Intermediate reduction gear of a steering servo, turning freely on a fixed pin. Heights are from the thrust face below it.

- Pin: hardened steel, 1.2 mm. The thrust face above is at 3.7 mm.
- Driven by an 11-tooth pinion, module 0.25, shift +0.5, from -0.3 to 1.4 mm high.
- Drives a 45-tooth wheel, module 0.25, shift -0.5, from 1.5 to 3.3 mm high.
- Both neighbours share one axis, 7.0 mm away. Pressure angle 20°.
- Reduction from the driver to this gear: 45 to 11.
- Stall torque 0.050 N m, about 1,100 rpm at full speed, reversing, greased.
- Knocks from the car's wheels come back through the teeth.
- 100,000 a year, at low cost.

Two meshes on equal 7.0 mm centres give the same 45 and 11 teeth on both sides, so this gear carries a 45-tooth wheel below and an 11-tooth pinion above.

The pinion sees the real load: 0.050 N m / 1.375 mm = 36 N, against 9 N on the wheel. That and the knocks call for steel, so it is 42CrMo4 hardened to 50 HRC. The driven wheel starts only 0.4 mm above this gear's own, which leaves little run-out for a hob. Metal injection moulding forms both rows of teeth in one piece, with no joint to slip.

The wheel is 1.0 mm wide and the whole gear 3.5 mm long, which leaves 0.1 mm at each thrust face. The bore is reamed to 1.22 mm, 0.02 mm over the pin, and the pinion keeps 0.56 mm of steel under its teeth. Tooth roots are rounded by 0.3 module.

The model, in CadQuery:

```python
"""Second gear: the first drives it, and it drives the third. z = 0 is its lower end, 0.1 above the thrust face."""

import math
import cadquery as cq

TOP_SEAM_Z = 17.0
WALL = 0.9
SMALL_LEAD_IN = 0.1
FINE_PINION = (0.25, 11, 0.5, 3.44, 2.35)  # of the first and second gear
FINE_WHEEL = (0.25, 45, -0.5, 11.55, 10.45)  # of the first, second and third gear
PRESSURE_ANGLE, BACKLASH = 20, 0.015  # each gear's teeth are that much thin
ROOT_FILLET = 0.3  # in modules
TIP_ROOM, GEAR_CHAMFER = 0.3, 0.1
END_PLAY, PASSING_ROOM = 0.1, 0.4  # at each thrust face, and between gears that overlap
DECK_Z = TOP_SEAM_Z + WALL
GEAR_1_Z, WHEEL_1_W = DECK_Z + TIP_ROOM, 0.8
GEAR_2_Z, WHEEL_2_W = GEAR_1_Z + WHEEL_1_W + PASSING_ROOM, 1.0
GEAR_3_Z, WHEEL_3_W = GEAR_2_Z + WHEEL_2_W + PASSING_ROOM, 1.8
OUTPUT_WHEEL_Z = GEAR_3_Z + WHEEL_3_W + PASSING_ROOM
GEAR_2_H = OUTPUT_WHEEL_Z - END_PLAY - GEAR_2_Z
FAR_PIN = (1.2, 8.0)
PIN_PLAY = 0.02
FAR_BORE = FAR_PIN[0] + PIN_PLAY


def tip_d(gear):
    return gear[3]


def root_d(gear):
    return gear[4]


def tooth_gaps(gear, z, width):
    """The gaps between involute teeth with rounded roots, with the first tooth on +X."""
    module, teeth, shift = gear[:3]
    pressure = math.radians(PRESSURE_ANGLE)
    root, rim, base = root_d(gear) / 2, (tip_d(gear) + module / 5) / 2, module * teeth / 2 * math.cos(pressure)
    half_gap = (math.pi / 2 - 2 * shift * math.tan(pressure) + BACKLASH / module) / teeth
    foot = max(root + module / 3, base)

    def flank(r, side):
        roll = math.acos(min(base / r, 1))
        turn = side * (half_gap - math.tan(pressure) + pressure + math.tan(roll) - roll)
        return r * math.cos(turn), r * math.sin(turn)

    radii = [foot + (rim - foot) * (k / 4) ** 2 for k in range(5)]  # two arcs to a flank, the shorter where it curves most

    # the root is flat, with a fillet between it and the radial foot of each flank
    x, y = flank(foot, 1)
    turn = math.atan2(y, x)
    setback = ROOT_FILLET * module * math.tan(math.pi / 4 - turn / 2)
    side_r = root / math.cos(turn) + setback
    side_x, side_y = side_r * math.cos(turn), side_r * math.sin(turn)
    floor_y = root * math.tan(turn) - setback

    gap = (
        cq.Workplane("XY")
        .moveTo(*flank(radii[4], -1))
        .threePointArc(flank(radii[3], -1), flank(radii[2], -1))
        .threePointArc(flank(radii[1], -1), flank(radii[0], -1))
        .lineTo(side_x, -side_y)
        .tangentArcPoint((root, -floor_y), relative=False)
        .lineTo(root, floor_y)
        .tangentArcPoint((side_x, side_y), relative=False)
        .lineTo(*flank(radii[0], 1))
        .threePointArc(flank(radii[1], 1), flank(radii[2], 1))
        .threePointArc(flank(radii[3], 1), flank(radii[4], 1))
        .threePointArc((rim, 0), flank(rim, -1))
        .close()
        .extrude(width)
        .val()
    )
    return (
        cq.Workplane("XY", origin=(0, 0, z))
        .polarArray(0, 180 / teeth, 360, teeth)
        .eachpoint(lambda loc: gap.moved(loc), useLocalCoordinates=True)
    )


wheel_w = WHEEL_2_W
pinion = FINE_PINION
height = GEAR_2_H
bore = FAR_BORE

blank = (
    cq.Workplane("XY")
    .circle(tip_d(FINE_WHEEL) / 2)
    .extrude(wheel_w)
    .faces(">Z")
    .workplane()
    .circle(tip_d(pinion) / 2)
    .extrude(height - wheel_w)
    .faces(">Z")
    .chamfer(GEAR_CHAMFER)
    .faces(">Z")
    .workplane()
    .hole(bore)
    .faces("<Z or >Z")
    .edges(cq.selectors.RadiusNthSelector(0))
    .chamfer(SMALL_LEAD_IN)
)

result = (
    blank
    .cut(tooth_gaps(FINE_WHEEL, 0, wheel_w))
    .cut(tooth_gaps(pinion, wheel_w, height - wheel_w))
)
```
